The front end piece of a servo motor bolts it to a machine and carries the shaft's main bearing. Sizes run from the mounting face, z = 0, rearward; angles from horizontal, anticlockwise as seen from the rear.

- Machine: 80 mm square face, 70 h7 pilot 3 mm high, four M6 screws at 45° on a 90 mm circle, with 12 mm washers behind.
- Housing: starts at z = 10.5, bore 73 H6, cross-shaped with arms 51 mm wide. The joint must keep out coolant.
- Four M4 tie screws from the rear on an 81 mm circle, at -31° and every 90°; tips at z = 3.5.
- Bearing, 47 mm outside, z = 5.5 to 19.5, clamped by a 68 mm plate with three M3 screws on a 55 mm circle, the first at 90°.
- Shaft seal, 35 mm outside, z = -2.5 to 2.5.
- Circlip on the 20 mm shaft, z = 4.3 to 5.5; it goes in from the front before the seal, and is 28.4 mm across when spread.
- Bearing load 547 N across, 327 N along; motor torque 7.16 N m.
- 30,000 a year.

Four round seats must share one axis inside a square plate, and 30,000 a year pays for a die. So it is die-cast in A380 with 0.5 mm of stock on the seats, then turned from both sides.

The plate is 8 mm thick, with a 2.5 mm step in the housing's outline that leaves the corners free for the M6 washers. A 4.5 mm spigot centres the housing, and its groove squeezes a 1.5 mm O-ring to 1.2 mm.

The bearing boss ends at z = 19.35, so the outer ring stands 0.15 mm proud and the plate clamps the ring, not the boss. Three lugs carry the M3 threads, and small lips on them centre the plate.

Pockets from the front and a ring-shaped one from the rear keep the casting thin: 3 mm of web remains between them, with four 5 mm ribs in front. The M4 screws get 7 mm of thread, outside the O-ring.

The model, in build123d:

```python
"""Flange."""

import functools
import math
from build123d import *

FRAME = 80
ARM_WIDTH = 51  # the flat of each side, between the corner channels
ARM_R, CHANNEL_R = 2.5, 7  # the round floor of a channel clears an ISO 7089 washer on the M6 mounting screw
SCREW_CIRCLE, SCREW_ANGLE = 81, 31  # tie screws and cored holes (COVER_SCREWS, which take no screw here) alternate on it
STOCK = 0.5  # on cast faces that are machined
DRAFT = 1.5
LEAD = 0.5  # lead-in chamfers
SPIGOT_PLAY = 0.02  # g6
SPIGOT_LENGTH = 4.5
CORD_ROOM = 1.2
CORD_GROOVE_AT, CORD_GROOVE_WIDTH = 1.2, 2
PLATE_THICK, PLATE_R, STEP_THICK = 8, 7, 2.5
PILOT_D, PILOT_HIGH = 70, 3
MOUNT_CIRCLE, MOUNT_HOLE = 90, 6.6
POCKET_RADII, POCKET_FLOOR, POCKET_RIB, FLANGE_WEB = (21.5, 31.5), 2, 5, 3
RELIEF_RADIUS, RELIEF_ANGLE = 38.8, 20
SEAL_OD = 35
SEAL_WIDTH = 5
SEAL_AT = -2.5
SEAL_STOP_D, SEAL_STOP_END = 31, 3.8
FRONT_BEARING, FRONT_BEARING_AT = (20, 47, 14), 5.5  # 6204
FRONT_JOURNAL_END = FRONT_BEARING_AT + FRONT_BEARING[2]
RETAINER_D = 68
RETAINER_NIP = 0.15
RETAINER_CIRCLE = 55
RETAINER_THREAD_DEPTH = 8
RETAINER_LUG = (9.5, 6.2)
FRONT_RELIEF_D, FRONT_BOSS_END = 41, FRONT_JOURNAL_END - RETAINER_NIP
FLANGE_END = FRONT_BOSS_END + STOCK
HOUSING_AT = PLATE_THICK + STEP_THICK
FRONT_BORE = 73
TAP_DRILL = {2.5: 2.05, 3: 2.5, 4: 3.3, 6: 5}
PITCH = {2: 0.4, 2.5: 0.45, 3: 0.5, 4: 0.7, 6: 1}
ON_FLOOR = (Align.CENTER, Align.CENTER, Align.MIN)


def polar(radius, angle):
    return radius * math.cos(math.radians(angle)), radius * math.sin(math.radians(angle))


def pattern(radius, first, count):
    return [polar(radius, first + 360 / count * k) for k in range(count)]


COVER_SCREWS = pattern(SCREW_CIRCLE / 2, SCREW_ANGLE, 4)
TIE_SCREWS = pattern(SCREW_CIRCLE / 2, -SCREW_ANGLE, 4)
MOUNT_HOLES = pattern(MOUNT_CIRCLE / 2, 45, 4)
RETAINER_SCREWS = pattern(RETAINER_CIRCLE / 2, 90, 3)


def outline(corners, plane=Plane.XY):
    """A sketch through corners (x, y), or (x, y, radius) where they are rounded."""
    points, turns = [Vector(c[0], c[1]) for c in corners], []
    for k, corner in enumerate(corners):
        here = points[k]
        back, on = (points[k - 1] - here).normalized(), (points[(k + 1) % len(points)] - here).normalized()
        radius, half = corner[2] if len(corner) == 3 else 0, math.radians(back.get_angle(on)) / 2
        reach, bulge = radius / math.tan(half), radius / math.sin(half) - radius
        turns.append([here + back * reach, here + (back + on).normalized() * bulge, here + on * reach] if radius else [here])
    with BuildSketch(plane) as flat:
        with BuildLine():
            for turn, following in zip(turns, turns[1:] + turns[:1]):
                if len(turn) == 3:
                    ThreePointArc(*turn)
                Line(turn[-1], following[0])
        make_face()
    return flat.sketch


def turned_by(corners, angle):
    c, s = polar(1, angle)
    return [(x * c - y * s, x * s + y * c, *radius) for x, y, *radius in corners]


def four_sided(corner, sides=((), (), (), ())):
    """Corners of a section with four like corners. corner: from the +x side to the diagonal; sides: what lies on +x, +y, -x and -y."""
    whole = corner + [(y, x, *radius) for x, y, *radius in corner[::-1] if x != y]
    return [c for k, side in enumerate(sides) for c in turned_by([*side, *whole], 90 * k)]


def profile(*corners):
    """The half section (r, z) of a round shape."""
    return outline(corners, Plane.XZ)


def spigot(bore, root, way):
    """(r, z) of a spigot with its O-ring groove, from the face at root to its end; way is +1 or -1 along z."""
    r, floor = (bore - SPIGOT_PLAY) / 2, bore / 2 - CORD_ROOM
    near, far = CORD_GROOVE_AT, CORD_GROOVE_AT + CORD_GROOVE_WIDTH
    steps = [(r, 0), (r, near), (floor, near), (floor, far), (r, far), (r, SPIGOT_LENGTH - LEAD), (r - LEAD, SPIGOT_LENGTH)]
    return [(x, root + way * z) for x, z in steps]


def spigot_cut(bore, root, way):
    """What the lathe takes off round a spigot, with the face beside it."""
    steps = spigot(bore, root, way)
    end = root + way * (SPIGOT_LENGTH + 1)
    return profile((FRAME, root), *steps, (steps[-1][0] - 1, end), (FRAME, end))


FRAME_CORNER = [(FRAME / 2, ARM_WIDTH / 2, ARM_R), (ARM_WIDTH / 2, ARM_WIDTH / 2, CHANNEL_R)]  # the step shares it with the housing


def frame_slab(z, thick, draft):
    with BuildPart() as slab:
        extrude(outline(four_sided(FRAME_CORNER), Plane.XY.offset(z)), amount=thick, taper=draft)
    return slab.part


@functools.cache
def flange_casting():
    spigot_end, floor = HOUSING_AT + SPIGOT_LENGTH, POCKET_FLOOR + FLANGE_WEB
    seal, stop, seat = SEAL_AT + SEAL_WIDTH - STOCK, SEAL_STOP_END + STOCK, FRONT_BEARING_AT + STOCK
    with BuildPart() as casting:
        with BuildSketch(Plane.XY.offset(PLATE_THICK)):
            RectangleRounded(FRAME, FRAME, PLATE_R)
        extrude(amount=-PLATE_THICK - STOCK, taper=DRAFT)
        add(frame_slab(PLATE_THICK, STEP_THICK + STOCK, DRAFT))
        revolve(profile((0, -PILOT_HIGH), (35.4, -PILOT_HIGH), (35.6, 0), (37.1, HOUSING_AT), (36.9, spigot_end), (27, spigot_end), (26.8, FLANGE_END), (0, FLANGE_END)), Axis.Z)
        revolve(profile((27, spigot_end), (27.4, floor, 1.5), (33, floor, 1.5), (33.6, spigot_end)), Axis.Z, mode=Mode.SUBTRACT)
        with BuildSketch(Plane.XY.offset(floor)):
            with PolarLocations(RETAINER_CIRCLE / 2 + 3, len(RETAINER_SCREWS), 90):
                RectangleRounded(*RETAINER_LUG, 1.5)
        extrude(amount=FLANGE_END - floor, taper=DRAFT)
        with BuildSketch(Plane.XY.offset(-PILOT_HIGH)) as pockets:
            Circle(POCKET_RADII[1])
            Circle(POCKET_RADII[0], mode=Mode.SUBTRACT)
            for angle in (45, 135):
                Rectangle(FRAME, POCKET_RIB, rotation=angle, mode=Mode.SUBTRACT)
            fillet(pockets.vertices(), 2.5)
        extrude(amount=PILOT_HIGH + POCKET_FLOOR, taper=5, mode=Mode.SUBTRACT)
        fillet([e for f in casting.faces().filter_by(Plane.XY) if abs(f.center().Z - POCKET_FLOOR) < 0.01 for e in f.edges()], 1)
        revolve(profile((0, -PILOT_HIGH), (17.2, -PILOT_HIGH), (16.8, seal), (15.1, seal), (15, (seal + stop) / 2), (15.1, stop), (20, stop), (20.2, seat), (22.6, seat), (23.2, FLANGE_END), (0, FLANGE_END)),
                Axis.Z, mode=Mode.SUBTRACT)
        with Locations(*[(x, y, -1) for x, y in MOUNT_HOLES]):
            Cone(3.1, 2.55, PLATE_THICK + 2, align=ON_FLOOR, mode=Mode.SUBTRACT)
        with Locations(*[(x, y, 2.5) for x, y in COVER_SCREWS]):  # cored, to thin the arms of the step
            Cone(1.9, 2.5, 9, align=ON_FLOOR, mode=Mode.SUBTRACT)
        with Locations(*[(x, y, 4) for x, y in TIE_SCREWS]):
            Cone(1.25, 1.55, 7.5, align=ON_FLOOR, mode=Mode.SUBTRACT)
        with Locations(*[(x, y, -STOCK) for side in (-1, 1) for x, y in pattern(RELIEF_RADIUS, side * RELIEF_ANGLE, 4)]):  # cored, to thin the plate
            Cone(1.9, 1.4, 7.5, align=ON_FLOOR, mode=Mode.SUBTRACT)
    return casting.part


def flange_seal_bore():
    return [(SEAL_OD / 2 + LEAD, -PILOT_HIGH), (SEAL_OD / 2, SEAL_AT), (SEAL_OD / 2, SEAL_AT + SEAL_WIDTH), (SEAL_STOP_D / 2, SEAL_AT + SEAL_WIDTH)]


def flange_bearing_bore():
    """From the recess that centres the retainer to the seal's stop."""
    r, recess = FRONT_BEARING[1] / 2, RETAINER_D / 2 + 0.15
    return [(recess, FLANGE_END), (recess, FRONT_BOSS_END), (r + LEAD, FRONT_BOSS_END), (r, FRONT_BOSS_END - LEAD), (r, FRONT_BEARING_AT),
            (FRONT_RELIEF_D / 2, FRONT_BEARING_AT), (FRONT_RELIEF_D / 2, SEAL_STOP_END), (SEAL_STOP_D / 2, SEAL_STOP_END)]


pilot = PILOT_D / 2 - 0.01
with BuildPart() as flange:
    add(flange_casting())
    revolve(profile((FRAME, 0), (pilot, 0), (pilot, LEAD - PILOT_HIGH), (pilot - 1 - LEAD, -PILOT_HIGH - 1), (FRAME, -PILOT_HIGH - 1)), Axis.Z, mode=Mode.SUBTRACT)
    revolve(spigot_cut(FRONT_BORE, HOUSING_AT, 1), Axis.Z, mode=Mode.SUBTRACT)
    revolve(profile((0, -PILOT_HIGH), *flange_seal_bore(), *flange_bearing_bore()[::-1], (0, FLANGE_END)), Axis.Z, mode=Mode.SUBTRACT)
    with Locations(*[(x, y, FRONT_BOSS_END) for x, y in RETAINER_SCREWS]):
        Hole(3 / 2, RETAINER_THREAD_DEPTH)  # M3
        Hole(TAP_DRILL[3] / 2, RETAINER_THREAD_DEPTH + 3 * PITCH[3])
    with Locations(*MOUNT_HOLES):
        Cylinder(MOUNT_HOLE / 2, PLATE_THICK, align=ON_FLOOR, mode=Mode.SUBTRACT)
    with Locations(*TIE_SCREWS):
        Cylinder(4 / 2, HOUSING_AT, align=ON_FLOOR, mode=Mode.SUBTRACT)  # M4

result = flange.part
```
